Hub of a three-blade tail rotor, 5,500 rpm, driven directly by a motor.

- Datum: the shaft's axis and the plane of the blades.
- Shaft: 6 mm, with a flat 0.5 mm deep that reaches 4 mm to each side of the blade plane. It ends 6 mm beyond that plane on the outer side.
- Blade spindles: three shoulder screws at 120 degrees, each with an M5 thread 6 mm long. Their shoulders seat 10 mm from the axis.
- On the inner side, a sliding pitch control comes as near as 6.5 mm to the blade plane.
- Pull of each blade with its grip: about 1 kN, steady.
- Torque: 2 N m at the peak.
- Blades do strike things, so the spindles will be changed. Outdoors.
- Needed: 120 a year.

Each spindle hangs on 6 mm of thread at 1 kN, and will be unscrewed and replaced in service. Aluminium threads would wear at that, so the hub is 303 stainless, which also cuts well and doesn't rust.

A hexagon of 20 mm across flats fits the task. Three of its flats are the seats for the spindles' shoulders, 10 mm from the axis. One of the flats between takes an M4 set screw, which bears on the shaft's flat and passes the 2 N m. From flat to bore there are 7 mm of metal, so the whole thread is held. In the screw the pull is 1,000 / 14.2 = 70 MPa.

The hub is 12 mm thick, 6 to each side. That ends flush with the shaft outside and leaves 0.5 mm to the pitch control at its nearest. The bore is reamed to 6.02 mm, to keep the rotor running true.

CAD program (build123d, mm):

```python
"""Tail hub."""

from build123d import *

LEAD_IN = 0.4
X = Vector(1, 0, 0)
Z = Vector(0, 0, 1)
TAIL_SPINDLE = (6, 16, 5, 6, 10, 4.5)
TAIL_SHAFT = 6
TAIL_HUB = 10


def spot(x, y, z, way=Z):
    """A place on a face; its z axis points out of the face."""
    return Location(Plane((x, y, z), z_dir=way))


def around(count, place, start=0):
    return [Rot(0, 0, start + 360 / count * k) * place for k in range(count)]


UNDER = (Align.CENTER, Align.CENTER, Align.MAX)


def holes(spots, d, depth):
    with Locations(*spots):
        Cylinder(d / 2, depth, align=UNDER, mode=Mode.SUBTRACT)


def seat(spots, d, depth):
    """A bore with a lead-in."""
    holes(spots, d, depth)
    with Locations(*spots):
        Cone(d / 2, d / 2 + LEAD_IN, LEAD_IN, align=UNDER, mode=Mode.SUBTRACT)


TAIL_HUB_SCREW = Rot(0, 0, 180) * spot(TAIL_HUB, 0, 0, X)

with BuildPart() as hub:
    with BuildSketch():
        RegularPolygon(TAIL_HUB, 6, major_radius=False, rotation=30)
    extrude(amount=6, both=True)
    seat([Pos(0, 0, 6)], TAIL_SHAFT + 0.02, 12)
    holes(around(3, spot(TAIL_HUB, 0, 0, X)), TAIL_SPINDLE[2], TAIL_HUB)
    holes([TAIL_HUB_SCREW], 4, TAIL_HUB)

result = hub.part
```
